Please design the plate that backs the rubber seal on the end of a sliding block; 6,000 a year.

All positions are from the screw's axis, seen from outside, y to the right. The plate rests on four plastic bosses. Two M3 screws hold it at y ±23.5, z −5. An M6 grease nipple goes through at y −22, z 10. At y 22, z 10 the end of a 6 mm steel post lies behind it. The stage's end stop, 13 mm wide and centred at z 7, strikes there with up to about 4.7 kN, and the post must stay in place. The screw is 15 mm in diameter and turns.

The rail's walls are at y ±30.5 and its floor at z −18. The seal's lip needs at least 2 mm between plate and rail. A table passes at z 18. The rubber has to bond to the plate.

It is a flat part with four holes, so a compound die blanks and pierces it in one stroke from 0.8 mm DC01. It is phosphated and coated with a bonding agent, which holds the rubber when it is vulcanised on.

The outline is 56.2 × 32.1 mm. It keeps 2.4 mm from walls and floor for the lip, and its top edge at z 16.5 passes 1.5 mm under the table.

There is no hole at y 22, z 10. The closed steel traps the post and passes the stop's blow on to it. At 4.7 kN that is at least 166 MPa on the post's end. The stop also reaches beyond the post, so a hard hit may bend or mark the plate there.

The other holes are plain clearances: 3.4 mm for the M3 screws, 6.3 mm for the nipple and 16.5 mm round the screw.

CAD program (CadQuery, mm):

```python
"""Seal plate, lying flat: x and y here are the brief's y and z, and z runs outward from the face on the bosses."""

import cadquery as cq

FLOOR_T = 10
CHANNEL_W = 61
AXIS_Z = 28  # screw axis above the rail's underside
CLEAR = {3: 3.4, 4: 4.5}  # clearance holes
ROW_Y = 29.5
ROW_Z = (1, -11)
TURN_R = 6
TURN_Y = ROW_Y - TURN_R
ROW_MID = sum(ROW_Z) / 2
CAP_M = 3
CAP_TOP = 16.5
PORT_Y = -22
PORT_Z = 10
PLATE_T = 0.8
PLATE_GAP = 2.4
PLATE_R = 0.8
PLATE_BORE = 16.5
PLATE_PORT_D = 6.3
SIDES = (1, -1)
CAP_SCREWS = [(s * TURN_Y, ROW_MID) for s in SIDES]
FLOOR_Z = FLOOR_T - AXIS_Z


def plate_blank():
    width = CHANNEL_W - 2 * PLATE_GAP
    height = CAP_TOP - FLOOR_Z - PLATE_GAP
    return (
        cq.Workplane("XY")
        .box(width, height, PLATE_T, centered=(True, False, False))
        .edges("|Z")
        .fillet(PLATE_R)
        .translate((0, FLOOR_Z + PLATE_GAP, 0))
    )


holes = (
    cq.Workplane("XY")
    .circle(PLATE_BORE / 2)
    .pushPoints(CAP_SCREWS)
    .circle(CLEAR[CAP_M] / 2)
    .pushPoints([(PORT_Y, PORT_Z)])
    .circle(PLATE_PORT_D / 2)
    .extrude(PLATE_T)
)

result = plate_blank().cut(holes)
```
